This part closes the top of a drone's core, where four arms at 45 degrees to the x and y axes each push it inward with about 450 N at full thrust. From the hub's centre, it lies on arm blocks with M3 threads 104 and 138 mm out along each arm, 19.5 mm either side, and carries three M3 posts at (58, -66), (-58, -66) and (0, -125); the hull around it has 153 mm inside radius. A 205 x 90 mm battery, lying along x, lifts out through it, electronics that spread up to 80 mm wide must be reachable out to y = 114 and -106, and a button in the hull, 12 mm wide with its tail reaching in to 139 mm radius at -y, must pass as the hull is lowered; 100 are needed a year.

The middle must be open, so the part is a ring that carries the arms' push round its rim. Four pushes of 450 N put about 320 N into each side. The narrowest land is at the front, 23 mm wide less a 3.4 mm hole, or 29 mm² at 1.5 mm thickness: 11 MPa of direct stress. Bending and buckling, not strength, govern the thickness, and buckling is to be tested.

The ring is 298 mm across, 4 mm clear of the hull. The opening is a cross of 220 x 100 and 100 x 230 mm. It leaves the battery 7.5 mm at each end and 5 mm at each side, and its corners are rounded to 12 mm to spread the stress. A notch 14 mm wide and 11 mm deep passes the button. Four 26 mm holes between the arm screws save mass.

Laser-cut 6061 sheet gives all of this in one operation, and anodising protects it.

The model, in build123d:

```python
"""Upper deck."""

import math
from build123d import *

ARM_TURNS = (225, 135, 45, 315)  # near left, far left, far right, near right
UPPER_R, UPPER_T, BAY_L, BAY_W, BAY_CORNER, BUTTON_NOTCH = 149, 1.5, 230, 100, 12, (14, 11)
BLOCK_AT = (104, 138)
BLOCK_SCREWS = 39
SHELF_POSTS = ((-58, -66), (58, -66), (0, -125))
M3_HOLE = 3.4


def polar(r, angle):
    return r * math.cos(math.radians(angle)), r * math.sin(math.radians(angle))


def ring_of(r, turns):
    return [polar(r, turn) for turn in turns]


INNER_HOLES, OUTER_HOLES = ([tuple(Vector(at, k * BLOCK_SCREWS / 2).rotate(Axis.Z, turn))[:2] for turn in ARM_TURNS for k in (-1, 1)] for at in BLOCK_AT)
ROOT_HOLES = [hole for k in range(0, 8, 2) for hole in INNER_HOLES[k:k + 2] + OUTER_HOLES[k:k + 2]]


def upper_deck_outline():
    with BuildSketch() as bays:
        Rectangle(BAY_L - 10, BAY_W)
        Rectangle(BAY_W, BAY_L)
        fillet(bays.vertices(), BAY_CORNER)
    with BuildSketch() as outline:
        Circle(UPPER_R)
        add(bays.sketch, mode=Mode.SUBTRACT)
        with Locations((0, -UPPER_R)):
            SlotOverall(2 * BUTTON_NOTCH[1], BUTTON_NOTCH[0], rotation=90, mode=Mode.SUBTRACT)  # passes the button as the shell goes on
        with Locations(*ring_of(sum(BLOCK_AT) / 2, ARM_TURNS)):
            Circle(13, mode=Mode.SUBTRACT)
    return outline.sketch


UPPER_DECK_HOLES = {M3_HOLE: ROOT_HOLES + list(SHELF_POSTS)}
outline = upper_deck_outline()
holes = UPPER_DECK_HOLES
thickness = UPPER_T

with BuildPart() as piece:
    extrude(outline, thickness)
    for d, places in holes.items():
        with Locations(*places):
            Hole(d / 2)

result = piece.part
```
